A welding robot's torch is held by a clamp on a flat holder plate. The operator changes torches, and the wire must come back to the same place. Positions count from the torch's axis at the clamp's middle.

- Torch: an insulated sleeve of 30 mm diameter with a key 4 mm wide and 1.5 mm high, on the side toward the plate. A 36 mm collar stops against the clamp's rear face, 20 mm behind the middle.
- Plate: 12 mm thick, its middle plane through the torch's axis, its edge 26 mm from that axis.
- Through the plate: two M6 screws, 43 mm from the axis and ±10 mm along it, and two 5 mm pins pressed into the plate, one round and one diamond, 32 mm from the axis and ±14 mm along it.
- Load: a 1 kg torch, the pull of its cable, and knocks.
- Near the arc. 200 a year.

The clamp has to grip round and seat flat, so I make it from one block of 6061, 40 × 40 × 80 mm, sawn from square bar and milled. Aluminium will do, as the sleeve itself insulates.

The 30 mm bore leaves 5 mm of wall at the sides. A 4 mm keyway is broached toward the plate, so the torch enters at one angle only. On the far side a 2 mm slit opens the bore, and two M5 screws across it close the grip. The slit is cut last, while the block is still stiff for boring.

Toward the plate the block is cut back to a tongue 14 mm thick, whose face lies 6 mm off the axis. The 12 mm plate thus sits centred on the torch. The step stands 22 mm from the axis, 4 mm short of the plate's edge, so only face, screws and pins locate it. The M6 threads have the tongue's full 14 mm.

CAD program (CadQuery, mm):

```python
"""Torch clamp."""

import cadquery as cq

LEAD_IN = 0.5
SLIP = 0.01
CLEAR = {3: 3.4, 4: 4.5, 5: 5.5, 6: 6.6, 8: 9, 10: 11, 12: 13.5, 16: 18}
HOLDER_PIN = (5, 20)
TORCH_D = 30
TORCH_KEY = (4, 1.8)  # the keyway's width and depth, 0.3 more than the key's height: the torch goes back into its clamp at one angle only
CLAMP_BLOCK, CLAMP_REBATE, CLAMP_SLIT = (-20, 20, -50, 30, -20, 20), -22, 2
# (y, z) of the holes, all of which run along x
CLAMP_FEET, CLAMP_PINS, CLAMP_SCREWS = [(-43, -10), (-43, 10)], [(-32, -14), (-32, 14)], [(22, -10), (22, 10)]
HOLDER_THICKNESS = 12


def block(x0, x1, y0, y1, z0, z1):
    return cq.Workplane("XY", origin=(x0, y0, z0)).box(x1 - x0, y1 - y0, z1 - z0, centered=False)


def holes(x, spots, d, length):
    """Round cutters along x from the plane at x; threads are drawn at their major diameter."""
    return cq.Workplane("YZ", origin=(x, 0, 0)).pushPoints(spots).circle(d / 2).extrude(length)


x0, x1, y0, y1, z0, z1 = CLAMP_BLOCK
r = TORCH_D / 2

# The torch's seat, with a lead-in at the front
seat = (
    cq.Workplane("XZ")
    .polyline([(0, z1), (r + LEAD_IN, z1), (r, z1 - LEAD_IN), (r, z1 - 40.5), (0, z1 - 40.5)])
    .close()
    .revolve(360, (0, 0), (0, 1))
)

clamp = (
    block(*CLAMP_BLOCK)
    .cut(block(-HOLDER_THICKNESS / 2, x1, y0, CLAMP_REBATE, z0, z1))
    .cut(block(-CLAMP_SLIT / 2, CLAMP_SLIT / 2, 0, y1, z0, z1))
    .cut(block(-TORCH_KEY[0] / 2, TORCH_KEY[0] / 2, -r - TORCH_KEY[1], 0, z0, z1))
    .cut(seat)
    .cut(holes(-HOLDER_THICKNESS / 2, CLAMP_FEET, 6, -14))
    .cut(holes(-HOLDER_THICKNESS / 2, CLAMP_PINS, HOLDER_PIN[0] + 2 * SLIP, -14))
    .cut(holes(x1, CLAMP_SCREWS, CLEAR[5], -19))
    .cut(holes(x0, CLAMP_SCREWS, 5, 19))
)

result = clamp
```
